Design the work table of a laser welding bench, 200 a year. The datum is the middle of the front edge: x right, y back.

**Under it:** beams along x ±448, across y 540–660 and 715–775, and along the front edge (y 2–52). M8 threads wait at x ±448, y 110, 400, 690, and at x −260, −60, 140, 340, y 555 and 645. The cabinet is 1,100 wide with 40 mm front corner radii; a rear deck starts at y 747.

**On it:**
- a linear slide, M6 at x 290, 33, −224, y 538 and 662, with 5 mm dowels at x 290 and −224, y 600
- a fixture, M6 at x −350 and −100, y 50 and 350
- customers' tooling, M6 at 50 mm pitch in front of the slide

A cable bundle needs a 60 mm hole at x −392, y 455. An M5 earth screw enters from below at x 400, y 690.

The load is 1,000 N anywhere. Weld spatter falls on the table, with electronics below.

Sag and handling weight set the plate. I choose 12 mm 6061 tooling plate, 1,100 × 745 mm. It weighs about 26 kg; steel of the same size would weigh 77 kg.

The widest gap between beams is about 490 mm, front to back. With 1,000 N in its middle, a 500 mm wide strip sags 1,000 × 490³ / (48 × 69,000 × 72,000) = 0.5 mm. That is acceptable if the focus is set with the work in place.

The grid holes are blind, 11 mm deep, so spatter can't fall through to the electronics. They are milled with flat bottoms, because the point of a 5 mm drill is 1.5 mm long and would break through the last 1 mm; the thread is full for about 8 mm. The fixture's four threads are blind in the same way, because through threads would lie open to the electronics whenever the fixture is off for customers' tooling. I ask the fixture's designer for M6 × 16 countersunk screws: through the fixture's 10 mm base they reach 6 mm into the table, one diameter, while M6 × 20 would reach 10 mm and jam where the full thread ends. The slide's threads go right through; the slide covers them while it is mounted. The fourteen M8 screws are countersunk and leave the top clear for work and for the slide.

The plate is milled, then the through threads and dowel holes are cut in a jig. Anodising finishes it, with the M5 earth thread and a 15 mm circle round it on the underside masked, since the oxide insulates and the earth needs bare metal. The rear edge stops 2 mm short of the deck.

The model, in CadQuery:

```python
"""Table plate."""

import cadquery as cq

SIDES = (-1, 1)
CLEAR = {3: 3.4, 4: 4.5, 5: 5.5, 6: 6.6, 8: 9}
COUNTERSINK = 2.24  # times the thread, ISO 10642
HALF_W = 550
BAND_R = 40
SKIN = 2
TUBE = 60
POST_W = 40  # width of the side beams
INNER_W = HALF_W - SKIN - TUBE
POST_IN = INNER_W - TUBE
CROSS_BEAM_Y = (600, 745)
TABLE_T = 12
TABLE_DEPTH = 745
GRID = 50
TABLE_BOLT_X, TABLE_BOLT_Y = POST_IN + POST_W / 2, (110, 400, 690)
STAGE_BOLT_X, STAGE_BOLT_ROWS = (-260, -60, 140, 340), 90  # the table's screws under the linear slide
STAGE_BOLTS = [(x, CROSS_BEAM_Y[0] + s * STAGE_BOLT_ROWS / 2) for x in STAGE_BOLT_X for s in SIDES]
GROMMET_D = 60
TABLE_GROMMET = (-392, 455)
TABLE_EARTH = (400, 690)
LAND_HOLE = (62, 70)
DOWEL = (5, 14)
DOWEL_OUT = 7
DOWEL_PRESS = 4.98
MOUNT_X = (118, 375, 632)
X_AXIS_Y = 600
X_IDLE = 408
FIXTURE_AT = (-225, 130)
FIXTURE_BOLTS = [(x, y) for x in (-125, 125) for y in (-80, 220)]

TABLE_BOLTS = [(s * TABLE_BOLT_X, y) for s in SIDES for y in TABLE_BOLT_Y] + STAGE_BOLTS
TABLE_DOWELS = [(X_IDLE - x, X_AXIS_Y) for x in MOUNT_X[::2]]

fixture = [(x + FIXTURE_AT[0], y + FIXTURE_AT[1]) for x, y in FIXTURE_BOLTS]
grid = [(GRID * i, GRID * j) for i in range(-7, 9) for j in range(1, 10) if (GRID * i, GRID * j) not in fixture]
module = [(X_IDLE - x, X_AXIS_Y + s * LAND_HOLE[0]) for x in MOUNT_X for s in SIDES]

table = (
    cq.Workplane("XY")
    .box(2 * HALF_W, TABLE_DEPTH, TABLE_T, centered=(True, False, False))
    .edges("|Z and <Y")
    .fillet(BAND_R)
    .edges("|Z and >Y")
    .fillet(3)
    .faces(">Z")
    .workplane(origin=(0, 0, TABLE_T))
    .pushPoints(grid + fixture)
    .hole(6, TABLE_T - 1)  # blind, to keep spatter out of the cabinet
    .pushPoints(module)
    .hole(6)
    .pushPoints(TABLE_DOWELS)
    .hole(DOWEL_PRESS, DOWEL[1] - DOWEL_OUT + 1)
    .pushPoints([TABLE_EARTH])
    .hole(5)
    .pushPoints([TABLE_GROMMET])
    .hole(GROMMET_D)
    .pushPoints(TABLE_BOLTS)
    .cskHole(CLEAR[8], COUNTERSINK * 8, 90)
)

result = table
```
